This column carries the right-hand arm pivot of a greenhouse pot placing machine and houses its chain drive. Heights are from the floor, other positions from the pivot's vertical line. Four M12 screws hold its bench-side wall to the base, 310 mm in front and 150 behind, at 272 and 535 mm. A flanged bearing for a 50 mm shaft sits on that wall at 1490 mm, with M14 bolts on a 111 mm square that screw into a 15 mm steel plate inside; a 30 mm shaft passes at 447 mm. Inside, drive parts reach 163 mm from the wall and must be fitted from the outer side. Air units fill the wall from 298 mm in front to 158 behind. A cabinet hangs on the outer side by four M8 bolts, 338 mm in front and 178 behind, at 655 and 1300 mm. An emergency stop puts a 1 kN m couple on the pivot. Spray is frequent; 40 a year.

The drive goes in from the outer side, so the column is a channel open that way. I fold it from one 3 mm sheet of S235: a wall 560 mm wide, two sides 170 mm deep and two 35 mm lips. The depth just clears the 163 mm of drive parts. The width takes the air units and puts the cabinet's bolts on the lips.

Strength is no issue in that direction. The section modulus is about 475 cm³, so 1 kN m gives 2 MPa. Across its thickness the 3 mm wall is weak, so the bearing relies on the 15 mm plate behind it, which spreads the load and takes the bolts' threads. The lips stiffen the open edges and hold clinch nuts for covers, since 3 mm is too thin for a good thread.

The laser cuts the bolt and shaft holes in the flat. They leave the bolts 1.5 to 2 mm of play, so bearing and base are lined up on a mandrel at assembly and then pinned. The 6 mm pin holes at the bearing and the 8 mm ones at the base are drilled only then. The pivot's hole is 66 mm, well clear of the shaft. The shell is 1404 mm long.

CAD program (build123d, mm):

```python
"""Wide column."""

import math
from build123d import *

LEFT, RIGHT = -1, 1
SIDES = (LEFT, RIGHT)
CLEAR = {4: 4.5, 5: 5.5, 6: 6.6, 8: 9, 10: 11, 12: 13.5, 14: 16}
CLINCH = {5: (8.7, 2, 6.4), 6: (11, 4, 8.7)}  # self-clinching nuts: body, height, shank
CHAIN_10B = (15.875, 10.16, 9.65, 16.6, 14.7, 11.8, 9.1)
PINION_TEETH, WHEEL_TEETH, MAIN_LINKS = 15, 30, 154


def pitch_radius(chain, teeth):
    return chain[0] / 2 / math.sin(math.pi / teeth)


def chain_centres(chain, first, second, links):
    """Distance between two sprockets that a closed chain of so many links spans."""
    step, centres = pitch_radius(chain, first) - pitch_radius(chain, second), links * chain[0] / 3
    for _ in range(20):
        lean = math.asin(step / centres)
        centres = (links - first * (0.5 + lean / math.pi) - second * (0.5 - lean / math.pi)) * chain[0] / 2 / math.cos(lean)
    return centres


PIVOT_Z = 1490
MAIN_CENTRES = chain_centres(CHAIN_10B, PINION_TEETH, WHEEL_TEETH, MAIN_LINKS)
SHAFT_Z = PIVOT_Z - MAIN_CENTRES
COL_IN, COL_W, COL_T = 1043, 170, 3
COL_BOTTOM, COL_TOP = 230, 1640
COL_Y = {LEFT: (-225, 95), RIGHT: (-360, 200)}
LIP = 35
LIP_HOLE = 22
WIDE_SCREWS_Z = (330, 560)
HOOD_LAP = 32
HOOD_SCREWS_Z = (1390, 1590)
PLUG_AT = (-220, 1120)
PEG_AT = (1095, 1015)
HOSE_D, HOSE_EXIT = 22, (-185, 1572)
BENCH_EYES = [(y, 770) for y in (-300, -170, 140)]
AIR_UNIT_AT, DUMP_VALVE_AT, VALVES_AT, AIR_SCREWS, VALVE_SCREWS = (-260, 470), (-140, 470), (110, 430), 60, 80  # behind the lower cover
AIR_STUDS = [(y + k * apart / 2, z) for (y, z), apart in ((AIR_UNIT_AT, AIR_SCREWS), (DUMP_VALVE_AT, AIR_SCREWS), (VALVES_AT, VALVE_SCREWS)) for k in SIDES]
COLUMN_EARTH_Z = 420
GLAND_HOLE = 20.5
MAIN_GLANDS_AT = [(-280, 600), (-235, 600)]
GLAND_OUT = 1140
FRONT_GLANDS_Z, REAR_GLANDS_Z = {LEFT: (330, 400, 470, 540), RIGHT: (470,)}, {LEFT: (), RIGHT: (330, 640, 700)}
RAIL_Z = 320
MEMBER_Y, CABLE_WAY = (-185, 55), 25
COLUMN_BOLTS = {side: [(y, z) for y in (front + 50, rear - 50) for z in (272, 535)] for side, (front, rear) in COL_Y.items()}  # near the corners, where the wall is stiff
COLUMN_PINS = {side: [(front + 90, 535), (rear - 90, 272)] for side, (front, rear) in COL_Y.items()}
COLUMN_PIN, BEARING_PIN, BEARING_PINS = (8, 14), (6, 30), 126  # columns and pivot bearings are lined up on one mandrel through all four bores, then pinned
UCF210 = (50, 143, 143, 111, 16, 18, 40, 54.6, 62.5, 8, 46)
SHAFT_D = 30
PIVOT_D = 50
GUARD_SCREWS = [(y, z) for y in (-150, 66) for z in (-112, 122)]
CAB_BOLTS_Z = (655, 1300)


def folded(points, t, r=None):
    """Section of a sheet of thickness t along a line through its middle, bent with the inside radius r."""
    r, line = r or t, [Vector(*p) for p in points]
    ways = [(b - a).normalized() for a, b in zip(line, line[1:])]
    normals = [Vector(-w.Y, w.X) for w in ways]
    mitres = [normals[0], *((a + b) / (1 + a.dot(b)) for a, b in zip(normals, normals[1:])), normals[-1]]
    with BuildSketch(mode=Mode.PRIVATE) as section:
        with BuildLine():
            Polyline(*(p + m * t / 2 for p, m in zip(line, mitres)), *(p - m * t / 2 for p, m in zip(line[::-1], mitres[::-1])), close=True)
        make_face()
        for p, m, a, b in zip(line[1:], mitres[1:], ways, ways[1:]):
            inward = m * math.copysign(t / 2, a.cross(b).Z)
            fillet(section.vertices().sort_by_distance(p + inward)[0], r)
            fillet(section.vertices().sort_by_distance(p - inward)[0], r + t)
    return section.sketch


def holes(points, way, d, depth, point=False):
    """Holes from points along way; a blind one ends in the drill's point."""
    places = [Plane(origin=p, z_dir=way) for p in points]
    add([Solid.make_cylinder(d / 2, depth, place) for place in places], mode=Mode.SUBTRACT)
    if point:
        add([Solid.make_cone(d / 2, 0, 0.3 * d, place.offset(depth)) for place in places], mode=Mode.SUBTRACT)


def square(spacing):
    return [(x * spacing / 2, y * spacing / 2) for x in SIDES for y in SIDES]


X, Y, Z = Vector(1, 0, 0), Vector(0, 1, 0), Vector(0, 0, 1)


def shell_section(side, width, span, t):
    front, rear, far = span[0] + t / 2, span[1] - t / 2, side * (width - t / 2)
    return folded([(far, span[0] + LIP), (far, front), (side * t / 2, front), (side * t / 2, rear), (far, rear), (far, span[1] - LIP)], t)


def lip_points(span, heights):
    return [(y, z) for y in (span[0] + LIP_HOLE, span[1] - LIP_HOLE) for z in heights]


def pivot_pins(z=0):
    return [(0, z + k * BEARING_PINS / 2) for k in SIDES]


def column_wall_holes(side):
    wall = lambda points, d: holes([(0, y, z) for y, z in points], X * side, d, COL_T)
    wall(COLUMN_BOLTS[side], CLEAR[12])
    wall([(0, SHAFT_Z)], SHAFT_D + 20)
    wall([(y, RAIL_Z) for y in MEMBER_Y], CABLE_WAY + 5)
    wall([(0, PIVOT_Z)], PIVOT_D + 16)
    wall([(y, PIVOT_Z + z) for y, z in square(UCF210[3])], CLEAR[14])
    wall([(y, PIVOT_Z + z) for y, z in GUARD_SCREWS], CLEAR[8])
    wall(COLUMN_PINS[side], COLUMN_PIN[0])
    wall(pivot_pins(PIVOT_Z), BEARING_PIN[0])
    for y, way, heights in zip(COL_Y[side], (Y, -Y), (FRONT_GLANDS_Z[side], REAR_GLANDS_Z[side])):
        for z in heights:
            holes([(side * (GLAND_OUT - COL_IN), y, z)], way, GLAND_HOLE, COL_T)
    holes([(side * (GLAND_OUT - COL_IN), COL_Y[side][1], COLUMN_EARTH_Z)], -Y, CLEAR[6], COL_T)


span = COL_Y[RIGHT]
with BuildPart() as column:
    extrude(Pos(0, 0, COL_BOTTOM + COL_T) * shell_section(RIGHT, COL_W, span, COL_T), amount=COL_TOP - COL_BOTTOM - 2 * COL_T, dir=Z)
    column_wall_holes(RIGHT)
    holes([(COL_W, y, z) for y, z in lip_points(span, WIDE_SCREWS_Z)], -X, CLINCH[6][2], COL_T)
    holes([(COL_W, y, z) for y, z in lip_points(span, CAB_BOLTS_Z)], -X, CLEAR[8], COL_T)
    for y, way in zip(span, (Y, -Y)):
        holes([(COL_W - HOOD_LAP / 2 - 4, y, z) for z in HOOD_SCREWS_Z], way, CLINCH[6][2], COL_T)
    holes([(0, *HOSE_EXIT)], X, HOSE_D + 6, COL_T)
    holes([(0, *p) for p in (PLUG_AT, *MAIN_GLANDS_AT)], X, GLAND_HOLE, COL_T)
    holes([(PEG_AT[0] - COL_IN, span[0], PEG_AT[1])], Y, CLEAR[10], COL_T)
    holes([(0, *p) for p in BENCH_EYES], X, 12, COL_T)
    holes([(0, *p) for p in AIR_STUDS], X, 5, COL_T)

result = column.part
```
